- Carries the three-roller rotor of a peristaltic pump head and takes its drive from behind, at up to 600 rpm in both directions.
- Datum: rotor axis; z = 0 midway between the rotor plates, positive to the front.
- Two rotor plates: 3 mm thick, 12.00 mm bore, inner faces at z = ±12 mm. They must stay square and turn with the shaft.
- Rollers between the plates come within 9.1 mm of the axis.
- Two bearings: 12 mm bore, from 17.35 to 25.35 mm each side, slid on by hand.
- Drive: a slot 3.2 mm wide and 7 mm deep in a 13 mm shaft whose end is at z = −32.5 mm. The head is pushed on axially and may sit 0.14 mm off centre.
- Front: a flat hand tool, 2 mm thick and 11 mm wide, turns the rotor. The hub around it ends at z = 28.5 mm.
- A second head like this one may be stacked in front, 58 mm further on; the front end of this shaft then drives its tang.
- Torque: 0.64 N m for each head; an estimated 2.1 N m in a jam.
- A burst tube wets it.
- Yearly need: 2,000.

One bar of 303 stainless, turned and then milled at both ends, does the whole job; it machines easily and resists the spilled liquid.

A 15 mm collar, 24 mm long, gives each plate a shoulder to be pressed against, and still clears the rollers by 1.6 mm. The plate seats are 12.05 mm, a 0.05 mm press. Beyond them the shaft drops to 11.97 mm, so plates slide freely up to their seats and bearings go on by hand.

The rear tang is 2.9 mm thick and enters the drive slot by 6 mm. It floats 0.15 mm each way, just more than the head's 0.14 mm offset, so the offset can't wedge it. Under torque an off-centre tang drives on one edge only, 5.8 mm from the axis, and pushes the bearings sideways with 640 / 5.8 = 110 N, 220 N when it drives a stacked head too, or 360 N in a jam; ball bearings of 12 mm bore carry that. Its tip has 0.6 mm chamfers to find the slot. In a jam it sees 2,100 / (0.28 × 11.6 × 2.9²) = 77 MPa in shear, which 303 bears.

The front end stops at z = 25.5 mm, 3 mm inside the hub, with a slot 3.2 mm wide and 7 mm deep for the hand tool and for the tang of a stacked head, which enters it by 6 mm.

The model, in CadQuery:

```python
"""Rotor shaft."""

import cadquery as cq

HALF_L = 29
PLATE_T = 3
PLATE_IN = 12
SHAFT_D = 12
COLLAR_D = 15
SHAFT_END = 25.5
SLOT_W = 3.2
SLOT_DEEP = 7
TANG_T, TANG_LEAD = 2.9, 0.6  # floats in the slot by more than the head can sit off centre
TANG_ROOT = 2 * HALF_L - SHAFT_END - 1  # the tang also reaches the slot of a stacked head
PRESS = 0.05
SLIP = 0.03


def rod(d, z0, z1):
    """Cylinder along z."""
    return cq.Workplane("XY", origin=(0, 0, z0)).circle(d / 2).extrude(z1 - z0)


seat = PLATE_IN + PLATE_T
tang_end = -TANG_ROOT - SLOT_DEEP

shaft = (
    rod(SHAFT_D - SLIP, tang_end, SHAFT_END)
    .faces("|Z")
    .edges()
    .chamfer(0.5)
    .union(rod(SHAFT_D + PRESS, -seat, seat))
    .union(rod(COLLAR_D, -PLATE_IN, PLATE_IN))
)

slot = cq.Workplane("XY", origin=(0, 0, SHAFT_END - SLOT_DEEP)).box(
    SHAFT_D, SLOT_W, SLOT_DEEP, centered=(True, True, False)
)

# waste beside the tang, with the lead at its tip
tang_side = (
    cq.Workplane("YZ")
    .polyline(
        [
            (TANG_T / 2, -TANG_ROOT),
            (TANG_T / 2, tang_end + TANG_LEAD),
            (TANG_T / 2 - TANG_LEAD, tang_end),
            (SHAFT_D, tang_end),
            (SHAFT_D, -TANG_ROOT),
        ]
    )
    .close()
    .extrude(SHAFT_D / 2, both=True)
)

result = shaft.cut(slot).cut(tang_side).cut(tang_side.mirror("XZ"))
```
